The ends of a thin box tube must hold hinge bolts on a satellite's solar wing. This block fills the tube's end.

In mm, from the centre of the tube's end face:
- The tube is 76 × 26 inside, with corner radii of 1.
- The hinge leaf lies on the end face. Its two fitted bolts are at -20 and +12 along the 76 side. Each enters with 4 of ground 6 shank, then 10 of M5 thread.
- The hinge puts 81 Nm on the block, about an axis along the tube.
- At some ends, two M4 screws come through the tube's narrow wall on the + side, 10 from the end and 7 either side of the middle. They must grip 10 at least.
- One version should serve every end.
- 32 are needed a year.

The bolts, 32 apart, turn 81 Nm into 2.53 kN each. On 4 of a 6 shank that presses the block with 105 MPa, which 6061-T6 bears at a yield of about 275. The tube's 2 wall could hold neither bolt.

The block is 75.8 × 25.8, so 0.1 of glue surrounds it in the tube. At 20 thick, the glue carries the twist at 81,000 / (2 × 75.8 × 25.8 × 20) = 1 MPa. That thickness also takes shank and thread with room to spare.

It is milled from 20 plate, with corners of 2 that clear the tube's, then drilled and tapped in a jig. A laser's edge on plate this thick can stray by more than the 0.1 of glue. Extruded tube strays too, so the sides are milled to 0.2 less than the tube's measured inside. Each M5 hole is reamed to 6 for its first 5. The reamer goes through the hinge leaf, so both bolts share the load.

Two M4 holes, 13 deep, enter the narrow edge at mid-thickness. Every block has them, used or not, so there is only one kind to make.

The model, in CadQuery:

```python
"""Yoke plug.

z = 0 is the face inside the tube; the tube's end face is at z = 20. x runs along the 76 side."""

import cadquery as cq

PITCH = {4: 0.7}
TAP_DRILL = {4: 3.3}

# Tapped holes for fitted bolts: each is reamed at its mouth for the shank.
FITTED_D = 6
FITTED_SEAT = 5

BOND = 0.1  # glue line
HINGE_GAP = 20
LEAF_BOLTS = (40, 72)
TUBE_WALL = 2
YOKE_BAR = 80
YOKE_T = 30
PLUG_T = 20
PLUG_HOLES = [(s - HINGE_GAP - YOKE_BAR / 2, 0) for s in LEAF_BOLTS]
FAIRLEAD_BOLTS = [(-PLUG_T / 2, y) for y in (-7, 7)]

length = YOKE_BAR - 2 * (TUBE_WALL + BOND)
width = YOKE_T - 2 * (TUBE_WALL + BOND)
t = PLUG_T
corner = 2

# Threads are plain at their major diameter; a blind one has its tap drill's run-out below it, and a blind reamed hole the drill's point.
part = (
    cq.Workplane("XY")
    .box(length, width, t, centered=(True, True, False))
    .edges("|Z")
    .fillet(corner)
    .copyWorkplane(cq.Workplane("XY", origin=(0, 0, t)))
    .pushPoints(PLUG_HOLES)
    .hole(5)
    .copyWorkplane(cq.Workplane("YZ", origin=(length / 2, 0, t)))
    .pushPoints([(y, x) for x, y in FAIRLEAD_BOLTS])
    .hole(4, 13)
    .pushPoints([(y, x) for x, y in FAIRLEAD_BOLTS])
    .hole(TAP_DRILL[4], 13 + 2 * PITCH[4])
)

reamer = (
    cq.Workplane("XZ", origin=(0, 0, t))
    .polyline([(0, 0), (FITTED_D / 2, 0), (FITTED_D / 2, -FITTED_SEAT), (0, -FITTED_SEAT - 0.3 * FITTED_D)])
    .close()
    .revolve(360, (0, 0), (0, 1))
)
for x, y in PLUG_HOLES:
    part = part.cut(reamer.translate((x, y, 0)))

result = part
```
